- Heart of a 220 g balance that reads 0.1 mg: it keeps the pan upright wherever the load stands, and passes the load to a lever that a coil holds level.
- Datum: pan axis at the chassis seat; x right, y rearward, z up, in mm.
- Chassis: seat y 54 to 66, 20 wide; M4 screws from below at (±6, 58.5), 2 mm dowels at (±7.5, 63.5).
- Pan carrier: on a front face at y 7.5; M3 screws at x ±6.5, z 9.5.
- Lever's pivot: y 26, z 33. Coil at y 87, to need 0.18 N for 2.16 N.
- Coil fork: 22.1 wide inside; 3 mm pins at y 30 and 48, M3 screws at y 36 and 42.5, all z 27.
- Light barrier: M3 at x −0.6 and −6.6, z 40, rear face y 66.
- Overload: 12 N with the pan, up to 30 off centre.
- Hand adjustment must be short. 4,000 a year.

Built from strips and clamps, the hinges would each need aligning by hand. I wire-erode all seven from one 7075 block, so their places come from the machine.

The moving leg hangs on two parallel guides 41 mm apart. Their hinges are 0.12 mm thick. With 10.8 N placed 30 mm forward, each guide carries at most 10.8 x 51 / 41 = 13.4 N, or 6 MPa over 20 x 0.12 mm.

The coil sits 61 mm behind the pivot. A coupling 5 mm in front of it gives 61 / 5 = 12.2, which turns 2.16 N into 0.18 N. Coupling and pivot have hinges of 0.06 mm; 12 N makes 12 / (20 x 0.06) = 10 MPa there. The coupling's upper hinge lies level with the pivot, so it stays plumb as the lever turns.

The lever has milled lands 22 mm across for the fork, wider than the 20 mm block. All that moves lies at least 2 mm above the seat. What remains by hand is filing the upper guide's hinges, to trim the corner load.

CAD program (CadQuery, mm):

```python
"""Flexure block. Moving leg, two guides, coupling, lever, pivot and fixed leg in one piece; corner load is trimmed by filing the upper guide's hinges.

The brief's datum lies at (0, 19, 29) here: the pan axis at y 19, the chassis seat at z 29.
"""

import cadquery as cq

SIDES = (-1, 1)
PITCH = {3: 0.5, 4: 0.7}
pad_z = 29
block_w, block_top, land_w, land_y = 20, 76, 22, 46.5
leg_y, span_y, fixed_y, block_rear = 26.5, 35, 73, 85
guide_zs, guide_t, guide_hinge_ys, guide_hinge_t = (33, 74), 4, (38, 70), 0.12
pivot_y, pivot_z, web_w, hinge_t, kerf = 45, 62, 1.6, 0.06, 0.9
coupling_y, coupling_hinge_zs = 40, (43.5, pivot_z)  # hung level with the pivot, so that it stays plumb as the lever turns
toe_z, lever_rear, lever_z, nose_z, hook_top = (37.5, 41.5), 70, (52, 60), (64, 69.5), 67.5
lever_bolt_ys, lever_pin_ys, lever_bolt_z, lever_pin = (55, 61.5), (49, 67), 56, (3, 24)
block_spots = [(s * 6, 77.5) for s in SIDES]
block_pin_spots, block_pin = [(s * 7.5, 82.5) for s in SIDES], (2, 8)
sheet_t = 1.21
fork_x = land_w / 2 + 0.05
barrier, barrier_top = (12, 6, 8), 73
holder_holes = (6.3, 12.3)
angle_t = 8
angle_relief = 1
yoke_z = 34
yoke_screw_x = 6.5


def across(spots, d):
    """Round bars of diameter d at spots (y, z), right across the block."""
    return cq.Workplane("YZ").pushPoints(spots).circle(d / 2).extrude(block_w, both=True)


def tapped(spots, d, start, end, plane="XY"):
    """Blind threads; the drill goes three pitches further."""
    way, core = (1 if end > start else -1), (d - PITCH[d]) / 2
    floor = end + way * 3 * PITCH[d]
    hole = (
        cq.Workplane("XZ")
        .polyline([(0, start), (d / 2, start), (d / 2, end), (core, end), (core, floor), (0, floor + way * core * 0.6)])
        .close()
        .revolve(360, (0, 0, 0), (0, 1, 0))
        .val()
    )
    return cq.Workplane(plane).pushPoints(spots).eachpoint(lambda loc: hole.moved(loc), True)


def block_windows():
    """What the wire cuts out of the block, in its side view: two outlines, and the round notches that leave the hinges."""
    low, high = guide_zs[0] + guide_t / 2, guide_zs[1] - guide_t / 2
    c0, c1, p0, p1 = (y + s * web_w / 2 for y in (coupling_y, pivot_y) for s in SIDES)
    front = [(span_y, toe_z[1]), (c0, toe_z[1]), (c0, nose_z[0]), (c0 - 2, nose_z[0]), (c0 - 2, hook_top), (p0 - kerf, hook_top), (p0 - kerf, lever_z[1]), (p0, lever_z[1]), (p0, nose_z[1]),
             (fixed_y, nose_z[1]), (fixed_y, high), (span_y, high)]
    rear = [(span_y, low), (fixed_y, low), (fixed_y, nose_z[0]), (p1, nose_z[0]), (p1, lever_z[1]), (lever_rear, lever_z[1]), (lever_rear, lever_z[0]), (c1 + kerf, lever_z[0]), (c1 + kerf, nose_z[0]),
            (c1, nose_z[0]), (c1, toe_z[1]), (c1 + 2, toe_z[1]), (c1 + 2, toe_z[0]), (span_y, toe_z[0])]
    guide_notches = [(y, z + s * (guide_t + guide_hinge_t) / 2) for y in guide_hinge_ys for z in guide_zs for s in SIDES]
    hinges = [(coupling_y, z) for z in coupling_hinge_zs] + [(pivot_y, pivot_z)]
    web_notches = [(y + s * (web_w + hinge_t) / 2, z) for y, z in hinges for s in SIDES]
    return (front, rear), guide_notches, web_notches


window_r = 0.3
block_under = guide_zs[0] - guide_t / 2
yoke_screw_z, block_thread, block_pin_depth = yoke_z + (angle_relief + angle_t) / 2, {3: 6, 4: 8}, 5
yoke_screws = [(s * yoke_screw_x, yoke_screw_z) for s in SIDES]
lever_bolts, lever_pins = ([(y, lever_bolt_z) for y in ys] for ys in (lever_bolt_ys, lever_pin_ys))
land = (land_y, lever_rear + 1.5, lever_z[0] - 2, lever_z[1] + 2)  # as milled; the wire trims it to the lever
vane_x = fork_x + sheet_t / 2
holder_x = vane_x - barrier[0] / 2
holder_screws = [(holder_x - u, barrier_top - barrier[2] / 2) for u in holder_holes]

windows, guide_notches, web_notches = block_windows()

block = cq.Workplane("XY", origin=(0, leg_y, pad_z)).box(
    block_w, block_rear - leg_y, block_top - pad_z, centered=(True, False, False)
)
block = block.cut(
    cq.Workplane("XY", origin=(0, leg_y, pad_z)).box(
        2 * block_w, fixed_y - leg_y, block_under - pad_z, centered=(True, False, False)
    )
)
block = block.union(
    cq.Workplane("XY", origin=(0, land[0], land[2])).box(
        land_w, land[1] - land[0], land[3] - land[2], centered=(True, False, False)
    )
)

for corners in windows:
    block = block.cut(
        cq.Workplane("YZ").polyline(corners).close().extrude(block_w, both=True).edges("|X").fillet(window_r)
    )
block = block.cut(across(guide_notches, guide_t))
block = block.cut(across(web_notches, web_w))
block = block.cut(across(lever_pins, lever_pin[0]))

for s in SIDES:
    block = block.cut(tapped(lever_bolts, 3, s * land_w / 2, s * (land_w / 2 - block_thread[3]), "YZ"))
block = block.cut(tapped(yoke_screws, 3, -leg_y, -leg_y - block_thread[3], "XZ"))
block = block.cut(tapped(holder_screws, 3, -block_rear, block_thread[3] - block_rear, "XZ"))
block = block.cut(tapped(block_spots, 4, pad_z, pad_z + block_thread[4]))
block = block.cut(
    cq.Workplane("XY", origin=(0, 0, pad_z))
    .pushPoints(block_pin_spots)
    .circle((block_pin[0] + 0.02) / 2)
    .extrude(block_pin_depth)
)

result = block
```
